A corded hand control, dropped now and then from a table, needs its open underside closed. From the plane of the shell's rim and the opening's centre, the opening is 118 mm long, 56 mm wide at its ends and 43 mm at its waist, with 2.5 mm corners; four 5.8 mm bosses at (±20, ±53) end 16 mm inside, cored for 2.9 x 9.5 mm thread-forming screws, and the cord and wires leave 7 mm free over the middle. In the end wall at y = -61, a notch 8 to 8.8 mm wide, open to the rim, holds the cord's strain relief, whose flat underside lies 6 mm inside and must be held there; 20,000 are made a year.

The lid is a 2 mm ABS plate, injection moulded, that lies inside the rim with 0.2 mm of gap all round. ABS takes the drops.

The bosses end 16 mm in, too deep for a 9.5 mm screw from the outside face. So four hollow posts rise from the plate to meet them. Each has a 6.4 mm well that sinks the screw's head to 14 mm, leaving 2 mm of plastic under it and 7.5 mm of thread in the boss. The posts are about 9.4 mm across at the top and widen toward the plate, which lets them leave the mould.

At the cord's end a tab, 2.3 mm thick and 8.4 mm wide at its root, fills the notch up to 6 mm. It closes the wall and holds the strain relief's flat side, so the cord is trapped once the lid is on.

The part in build123d (millimetres):

```python
"""Remote lid."""

import math
from functools import cache
from build123d import *

RIB = 2.0
DRAFT = 1.0
FINE_DRAFT = 0.6
CLEAR_D = 3.3
WELL_D, WELL_WALL = 6.4, 1.6  # sunk screws
GROMMET_D = 8
REMOTE_L = 122
REMOTE_W = 59
REMOTE_WAIST = 47
REMOTE_WALL = 2
REMOTE_CORD_Z = 10
LID_SCREWS = [(x, y) for x in (-20, 20) for y in (-53, 53)]
CUT = Mode.SUBTRACT


def lean(height, angle=DRAFT):
    """What a drafted wall gives way over a height."""
    return height * math.tan(math.radians(angle))


LID_SEAT_Z = 14


def tapered(plan, z0, z1, angle=DRAFT):
    """The plan at z0, drawn to z1 with draft; a negative angle widens it."""
    solids = []
    for face in plan.faces():
        solid = Solid.extrude(face.moved(Pos(0, 0, z0)), (0, 0, z1 - z0))
        sides = [f for f in solid.faces() if abs(f.normal_at().Z) < 0.5]
        solids.append(solid.draft(sides, Plane((0, 0, z0), z_dir=(0, 0, z1 - z0)), angle) if angle else solid)
    return solids[0] if len(solids) == 1 else Compound(solids)


def peg(d, z0, z1, angle=DRAFT, at=(0, 0)):
    """A boss or a core pin: d across at z0, drafted toward z1."""
    plane, height = Plane((*at, z0), z_dir=(0, 0, z1 - z0)), abs(z1 - z0)
    return Solid.make_cone(d / 2, d / 2 - lean(height, angle), height, plane) if angle else Solid.make_cylinder(d / 2, height, plane)


def slab(x0, x1, y0, y1, z0, z1, angle=DRAFT):
    """A rib or a window: the rectangle at z0, drafted toward z1."""
    return tapered(Face(Wire.make_polygon([(x0, y0), (x1, y0), (x1, y1), (x0, y1)])), z0, z1, angle)


def remote_plan(inset=0.0):
    x, y, waist = REMOTE_W / 2 - inset, REMOTE_L / 2 - inset, REMOTE_WAIST / 2 - inset
    with BuildSketch() as plan:
        with BuildLine():
            for side in (-1, 1):
                ThreePointArc((side * (x + 1 - inset / 5), -y), (side * waist, 0), (side * (x + 1 - inset / 5), y))
                Line((-x - 1 + inset / 5, side * y), (x + 1 - inset / 5, side * y))
        make_face()
        fillet(plan.vertices(), max(4.5 - inset, 1.5))
    return plan.sketch


@cache
def make_remote_lid():
    end = -REMOTE_L / 2
    with BuildPart() as lid:
        add(tapered(remote_plan(REMOTE_WALL + 0.2), 0, REMOTE_WALL))
        add(slab(-GROMMET_D / 2 - 0.2, GROMMET_D / 2 + 0.2, end + 0.1, end + 2.4, 0, REMOTE_CORD_Z - GROMMET_D / 2, 2))
        with Locations(*LID_SCREWS):
            add(peg(WELL_D + 2 * WELL_WALL - 0.2, LID_SEAT_Z + RIB, REMOTE_WALL, -FINE_DRAFT))
            add(peg(WELL_D, LID_SEAT_Z, 0, -FINE_DRAFT), mode=CUT)
            add(peg(CLEAR_D, 0, LID_SEAT_Z + RIB, 0), mode=CUT)
    return lid.part


result = make_remote_lid()
```
